- Cross member of the welded, moving carriage of a bottle diverter. Five per machine, 50 a year.
- It fills a 207.5 mm gap between two parallel members, square to both. Their facing sides are 60 mm high, and flat but for the top and bottom edges, which are rounded to 6 mm.
- Top and bottom must lie flush with those members, because other parts pass above and below.
- On one of the five, a drive post of 60 mm (along the travel) × 30 mm stands on top near mid-length.
- Worst load, through that post: 3.9 kN along the travel, 93 mm above the member's mid-height, when the carriage runs into its end stop.
- The whole carriage is painted and works indoors.

The end stop's force acts above the member, so it twists it as well as bending it. That calls for a closed section. The torque is 3.9 kN × 93 mm = 363 N m, half to each end. In a 60 × 60 × 3 mm tube this gives 181,000/(2 × 57² × 3) = 9 MPa of shear. An open channel of the same size and wall would see over 300 MPa.

Sideways bending adds 3,900 × 207.5/4 = 202 N m, or 17 MPa. The 3 mm wall is therefore ample for strength, and it takes a fillet weld without burning through. The top and bottom walls meet the members' rounded edges, and the drive post's two 30 mm walls stand over the tube's own; there the weld fills the groove, flush at top and bottom.

The 60 mm height makes top and bottom flush, and the 60 mm width carries the drive post's full foot. S235 tube is sawn square to 207.5 mm. Welding closes both ends, so a 4 mm hole in the bottom lets the hot air out.

The part in build123d (millimetres):

```python
"""Cross tube."""

from build123d import *

X, Y, Z = Vector(1, 0, 0), Vector(0, 1, 0), Vector(0, 0, 1)
CHANNEL_H = 40
WEB_Y = 295  # half the distance between the front and rear posts of the machine's frame
SHAFT_Y = WEB_Y + CHANNEL_H / 2
TUBE_H, TUBE_T, SIDE_TUBE_W = 60, 3, 30
FRONT_TUBE_Y = -205
CROSS_TUBE_L = (SHAFT_Y - SIDE_TUBE_W / 2 - FRONT_TUBE_Y - 1.5 * TUBE_H) / 2
VENT_D = 4


def facing(point, way):
    """A place at point whose Z is way."""
    way = Vector(way)
    return Location(Plane(origin=point, x_dir=Y if abs(way.X) > 0.9 else X, z_dir=way))


def about(size, middle=0):
    return middle - size / 2, middle + size / 2


def rounds(d, starts, way, length, mode=Mode.ADD):
    """A cylinder from each start."""
    with Locations(*[facing(p, way) for p in starts]):
        Cylinder(d / 2, length, align=(Align.CENTER, Align.CENTER, Align.MIN), mode=mode)


def holes(d, starts, way, depth):
    rounds(d, starts, way, depth, Mode.SUBTRACT)


def box_section(w, h, wall):
    with BuildSketch() as section:
        RectangleRounded(w, h, 2 * wall)
        RectangleRounded(w - 2 * wall, h - 2 * wall, wall, mode=Mode.SUBTRACT)
    return section.sketch


width = TUBE_H
span = about(CROSS_TUBE_L)
top = ()
bottom = [(VENT_D, 0, 0)]

with BuildPart() as piece:
    extrude(Plane.YZ.offset(span[0]) * box_section(width, TUBE_H, TUBE_T), amount=span[1] - span[0])
    for side, spots in ((1, top), (-1, bottom)):
        for d, x, y in spots:
            holes(d, [(x, y, side * TUBE_H / 2)], Z * -side, TUBE_T)

result = piece.part
```
